At the far end of a mower's deck lift, one crank on each side has to turn an actuator's push into lift. From its pivot, with the deck raised, y toward the far end and z up, in mm: the deck's pin is at (−141.3, 75.1), the actuator's pin at (28.7, 74.7), both 9.75 in diameter, and an 18 mm tube that couples the two sides is at (49.5, 89.2). The pivot's hub has a 36 mm spigot. The actuator's eye and the deck's lug leave 14 mm between them for this crank. The actuator's pin also runs through a second lever on the hub, 39 mm inboard of this crank, and ends in a tie rod that works the near crank. If the deck catches evenly and the actuators stall at 4,800 N each, the tie rod pulls back with up to 2,540 N, and this crank takes 3,210 N from that pin and 1,340 N from the deck, over a swing of 56 degrees; 1,000 a year.

Push, lift and coupling all meet at one hub. A single plate carries its share of the torque from one pin to the other without passing it through the hub's welds. I cut it by laser from 8 mm S355, which leaves room for clearance and a washer in the 14 mm.

Two arms grow from a 28 mm radius round the hub. One runs to the deck's pin. The other wraps the actuator's pin and the tube together, with 15 mm radii, and 11 mm of steel remain between those two holes.

The actuator pushes 20 mm outboard of the inner lever and the tie rod pulls back 11.5 mm inboard of it, so this plate takes (4,800 × 20 + 2,540 × 11.5) / 39 = 3,210 N. The actuator's pin presses with 3,210 / (9.75 × 8) = 41 MPa. At most it makes 3,210 N × 80 mm = 257 N·m. Through the hub's hole the plate has a section modulus of 3,050 mm³, so it sees 84 MPa even without the hub's help.

Hub and tube pass through holes 0.2 mm larger than themselves and are welded in. The pin holes are 10 mm.

CAD program (build123d, mm):

```python
"""Bell crank. The pivot is the origin; X runs toward the far end and Y up."""

import math
from build123d import *

LIFT_ARM, LIFT_ANGLE = 160, 28  # raised, the arms stand this far above level
PIN_ARM, PIN_LEAN = 80, 21
TUBE_ARM, TUBE_LEAN = 102, 29
CRANK_T, CRANK_EYE_R, CRANK_HUB_R = 8, 15, 28
CRANK_HUB_D = 36
CROSS_TUBE_D = 18
PIN_HOLE = 10
ARM_TIP = (-LIFT_ARM * math.cos(math.radians(LIFT_ANGLE)), LIFT_ARM * math.sin(math.radians(LIFT_ANGLE)))
ARM_PIN = (PIN_ARM * math.sin(math.radians(PIN_LEAN)), PIN_ARM * math.cos(math.radians(PIN_LEAN)))
ARM_TUBE = (TUBE_ARM * math.sin(math.radians(TUBE_LEAN)), TUBE_ARM * math.cos(math.radians(TUBE_LEAN)))


def wrap(*wheels):
    """The arcs and straights of a band round wheels (x, y, r), anticlockwise; a wheel with negative r bears on its back."""
    ways, edges = [], []
    for (x, y, r), (u, v, s) in zip(wheels, wheels[1:] + wheels[:1]):
        ways.append(math.atan2(v - y, u - x) - math.acos((r - s) / math.hypot(u - x, v - y)))
    rim = lambda w, a: Vector(w[0] + w[2] * math.cos(a), w[1] + w[2] * math.sin(a))
    for k, w in enumerate(wheels):
        turn = (ways[k] - ways[k - 1]) % math.tau - math.tau * (w[2] < 0)
        edges.append(Edge.make_three_point_arc(rim(w, ways[k - 1]), rim(w, ways[k - 1] + turn / 2), rim(w, ways[k])))
        edges.append(Edge.make_line(rim(w, ways[k]), rim(wheels[(k + 1) % len(wheels)], ways[k])))
    return edges


def hull(*wheels):
    return Face(Wire(wrap(*wheels)))


arms = [[ARM_TIP], [ARM_TUBE, ARM_PIN]]
pins = [ARM_TIP, ARM_PIN]
tube = True

with BuildPart() as plate:
    with BuildSketch():
        for eyes in arms:
            add(hull((0, 0, CRANK_HUB_R), *((*eye, CRANK_EYE_R) for eye in eyes)))
        Circle(CRANK_HUB_D / 2 + 0.1, mode=Mode.SUBTRACT)
        with Locations(pins):
            Circle(PIN_HOLE / 2, mode=Mode.SUBTRACT)
        if tube:
            with Locations(ARM_TUBE):
                Circle(CROSS_TUBE_D / 2 + 0.1, mode=Mode.SUBTRACT)
    extrude(amount=CRANK_T)

result = plate.part
```
